An umbilical runs down through a latch that catches a lifting bullet fixed to it. This part guides the umbilical above the latch and stops the bullet. The datum is the underside of a 15 mm rubber buffer; up is positive.

- Umbilical: 34 mm, up to 118 kN, leaving downward at up to 11° from the axis in any direction. It must not rub on the latch or on the hose joint above.
- Bullet: 140 mm head with a 45° nose, arriving from below.
- Above the buffer: a 25 mm steel stop plate with an 80.4 mm hole and three M6 threads on a 120 mm circle. Buffer: 136 mm across, with an 81 mm hole and an 11 mm one for each screw.
- Hose joint: 90 mm bore, starting 42 mm up.
- Latch: three dogs, 50 mm from the axis when shut, at 90 to 105 mm down.
- The part moves up as the buffer gives.
- It wears, and must be changed from below through a 146 mm opening.
- Sea water; ten a year.

The part should wear before the umbilical does, in sea water and without grease, so it is phosphor bronze, turned from tube.

The throat is 48 mm, 7 mm clear all round. Below it the bore flares on a 200 mm radius to 12°, a degree more than the steepest lead, so the umbilical never bends over a corner. At full pull it presses with 118,000 / 200 = 590 N on each millimetre of the curve. Spread over its whole width that would be 590 / 34 = 17 MPa; in this wider bore it bears on a narrower strip, so the true pressure is higher. The flare ends in a 45° cone, 96 mm wide at the mouth, which seats the bullet's nose.

A flange 138 mm across and 25 mm thick covers the buffer and passes the 146 mm opening. The 80 mm shank rises 38 mm and centres the part in the stop plate, ending 2 mm below its top.

Three M6 screws hold it from below. Their heads sit in 14 mm deep pockets, out of the bullet's way.

CAD program (CadQuery, mm):

```python
"""Fairlead."""

import math
import cadquery as cq

CLEAR = {6: 6.6, 8: 9, 10: 11, 12: 13.5, 16: 17.5, 20: 22, 30: 33}  # ISO 273 medium
UMBILICAL = 34
FAIRLEAD_SHANK, FAIRLEAD_FLANGE, FAIRLEAD_L, FAIRLEAD_CIRCLE, FAIRLEAD_POCKET = 80, (138, 25), 63, 120, (11, 14)
THROAT, TRUMPET_R, TRUMPET_ANGLE = UMBILICAL + 14, 200, 12


def trumpet(angle):
    """Diameter and height of the trumpet where its wall leans by angle."""
    a = math.radians(angle)
    return THROAT + 2 * TRUMPET_R * (1 - math.cos(a)), FAIRLEAD_L - 2 - TRUMPET_R * math.sin(a)


TRUMPET_TOP = trumpet(0)
TRUMPET_MIDDLE = trumpet(TRUMPET_ANGLE / 2)
TRUMPET_FOOT = trumpet(TRUMPET_ANGLE)


def make_fairlead():
    """A wear part. z = 0 is its flange's underside, 25 below the buffer's. Its trumpet keeps the umbilical off the hose joint and the latch to 11 degrees of lead, and the cone below seats the bullet's nose."""
    flange, thickness = FAIRLEAD_FLANGE
    pocket, pocket_depth = FAIRLEAD_POCKET
    corners = [TRUMPET_FOOT, (TRUMPET_FOOT[0] + 2 * TRUMPET_FOOT[1], 0), (flange - 2, 0), (flange, 1), (flange, thickness), (FAIRLEAD_SHANK, thickness),
               (FAIRLEAD_SHANK, FAIRLEAD_L - 1), (FAIRLEAD_SHANK - 2, FAIRLEAD_L), (THROAT + 4, FAIRLEAD_L), TRUMPET_TOP]
    points = [(d / 2, z) for d, z in corners]
    return (
        cq.Workplane("XZ")
        .polyline(points)
        .threePointArc((TRUMPET_MIDDLE[0] / 2, TRUMPET_MIDDLE[1]), points[0])
        .close()
        .revolve(360, (0, 0), (0, 1))
        .copyWorkplane(cq.Workplane("XY"))
        .polarArray(FAIRLEAD_CIRCLE / 2, 0, 360, 3)
        .circle(CLEAR[6] / 2)
        .cutBlind(thickness)
        .copyWorkplane(cq.Workplane("XY"))
        .polarArray(FAIRLEAD_CIRCLE / 2, 0, 360, 3)
        .circle(pocket / 2)
        .cutBlind(pocket_depth)
    )


result = make_fairlead()
```
